- Stands a robot arm's first joint on a pedestal. Datum: the pedestal's top face and its centre.
- Below: four M10 threads on a 220 mm circle at 45°, two Ø8 dowels on the same circle at 0° and 180° standing 10 mm proud, and an 80 mm cable opening.
- Above, 93 mm up: the joint's Ø190 output flange with a Ø100 pilot 4 mm long, eighteen M6 screws on a 180 mm circle, the first at 10°, that reach 12 mm in, and a 6 mm dowel 59 mm from the centre at 0°, pressed 5 mm into this part. The joint's housing is Ø200; with the joint at zero, the index mark on its rim stands at 270°, and this part has one to match.
- Three cables and an earth wire pass through; the wire ends here on an M6 screw.
- Loads: up to 1330 N m of tilting or of twist, in a braked stop.
- 200 a year.

All the interfaces are round and must run true to each other, so the piece is turned, from thick 6061 tube. The tube's bore must stay under the 80 mm cable way; at 75 mm it saves about a fifth of the hollowing.

It is a bell. A 20 mm roof takes the M6 threads two diameters deep, with the Ø100 recess and an 80 mm cable way. The outside widens from Ø200 to a Ø240 foot, and the inside is hollowed to between Ø176 and Ø188.

Four vee pockets are milled down to a foot 16 mm thick, so the M10 heads are reached from above. Their roots leave nearly 8 mm of wall to the cavity.

Tilting pulls the worst bolt with about 3.7 kN. At 25 kN preload, friction holds 4 × 25 × 0.15 × 110 = 1650 N m of twist, and the two reamed dowel holes fix the angle. The earth thread is under the roof, out of the wet.

CAD program (CadQuery, mm):

```python
"""Base. The origin is the centre of its upper face, 93 mm above the pedestal's top; z points up."""

import math
import cadquery as cq

PITCH = {6: 1}  # ISO 261 coarse
CLEAR = {10: 11}  # ISO 273 medium
LEAD_IN = 0.5
PILOT_H = 4
MARK_W, MARK_L = 1.5, 3  # index marks on both sides of each seam
DOWEL_L = 10

# The joint that stands on the base
JOINT_D = 200
JOINT_FRONT = 122  # seam to the branch's axis
PILOT = 100
DOWEL = 6
GEAR_PCD, GEAR_N, GEAR_M = 180, 18, 6
GEAR_ENGAGED = 12  # the screws enter two diameters deep
DOWEL_R = PILOT / 2 + DOWEL + 3

SHOULDER_H = 215
BASE_D, BASE_H, BASE_FOOT, BASE_NECK, BASE_PCD, BASE_POCKET_R, BASE_POCKET_ANGLE = 240, SHOULDER_H - JOINT_FRONT, 16, 14, 220, 9.5, 40
BASE_ROOF = 20
CABLE_WAY = 80
BASE_EARTH = (-62, 0)


def bolt_circle(pcd, count, start=None):
    start = 180 / count if start is None else start
    angles = [math.radians(start + 360 * k / count) for k in range(count)]
    return [(pcd / 2 * math.cos(a), pcd / 2 * math.sin(a)) for a in angles]


def underside(z):
    """A workplane on a face that looks down."""
    return cq.Workplane(cq.Plane(origin=(0, 0, z), xDir=(1, 0, 0), normal=(0, 0, -1)))


def drill(body, face, places, d, depth):
    return body.copyWorkplane(face).pushPoints(places).hole(d, depth)


def tap(body, face, places, m, engaged):
    """Blind threads for screws that enter so far."""
    depth = engaged + 1.6 * PITCH[m]
    body = drill(body, face, places, m, depth)
    return drill(body, face, places, m - PITCH[m], depth + 1.6 * PITCH[m])


def ream(body, face, places, d, depth):
    body = drill(body, face, places, d, depth)
    return drill(body, face, places, round(d - 0.2, 1), depth + 0.6)


def base_pocket():
    """A vee with a round root about one bolt."""
    angle = math.radians(BASE_POCKET_ANGLE)
    centre = BASE_PCD / 2
    apex, reach = centre - BASE_POCKET_R / math.sin(angle), 50
    x, y = centre - BASE_POCKET_R * math.sin(angle), BASE_POCKET_R * math.cos(angle)
    return (
        cq.Workplane("XY", origin=(0, 0, BASE_FOOT - BASE_H))
        .moveTo(x, -y)
        .lineTo(apex + reach, -reach * math.tan(angle))
        .lineTo(apex + reach, reach * math.tan(angle))
        .lineTo(x, y)
        .threePointArc((centre - BASE_POCKET_R, 0), (x, -y))
        .close()
        .extrude(BASE_H)
    )


outside = [
    (BASE_D / 2, -BASE_H),
    (BASE_D / 2, BASE_FOOT - BASE_H + 2),
    (JOINT_D / 2, -BASE_NECK),
    (JOINT_D / 2, 0),
]
inside = [
    (PILOT / 2, 0),
    (PILOT / 2, -PILOT_H - 0.5),
    (CABLE_WAY / 2, -PILOT_H - 0.5),
    (CABLE_WAY / 2, -BASE_ROOF),
    (176 / 2, -BASE_ROOF),
    (188 / 2, -BASE_H),
]
base = (
    cq.Workplane("XZ")
    .polyline(outside + inside)
    .close()
    .revolve(360, (0, 0, 0), (0, 1, 0))
)
base = base.faces("<Z or >Z").edges().chamfer(LEAD_IN)
# both ends of the cable way
base = base.edges("%CIRCLE").edges(cq.selectors.RadiusNthSelector(0)).chamfer(LEAD_IN)

for k in range(4):
    base = base.cut(base_pocket().rotate((0, 0, 0), (0, 0, 1), 45 + 90 * k))

# Threads and dowel hole of the face that takes the joint's output
top = cq.Workplane("XY")
base = tap(base, top, bolt_circle(GEAR_PCD, GEAR_N), GEAR_M, GEAR_ENGAGED)
base = ream(base, top, [(DOWEL_R, 0)], DOWEL - 0.03, DOWEL_L / 2)

foot = underside(-BASE_H)
base = drill(base, foot, bolt_circle(BASE_PCD, 4), CLEAR[10], BASE_FOOT)
base = ream(base, foot, bolt_circle(BASE_PCD, 2, 0), 8.03, 11)

base = tap(base, underside(-BASE_ROOF), [BASE_EARTH], 6, 8)

# This part's mark meets the housing's when the first joint stands at zero.
base = drill(base, top, [(0, -JOINT_D / 2)], MARK_W, MARK_L)

result = base
```
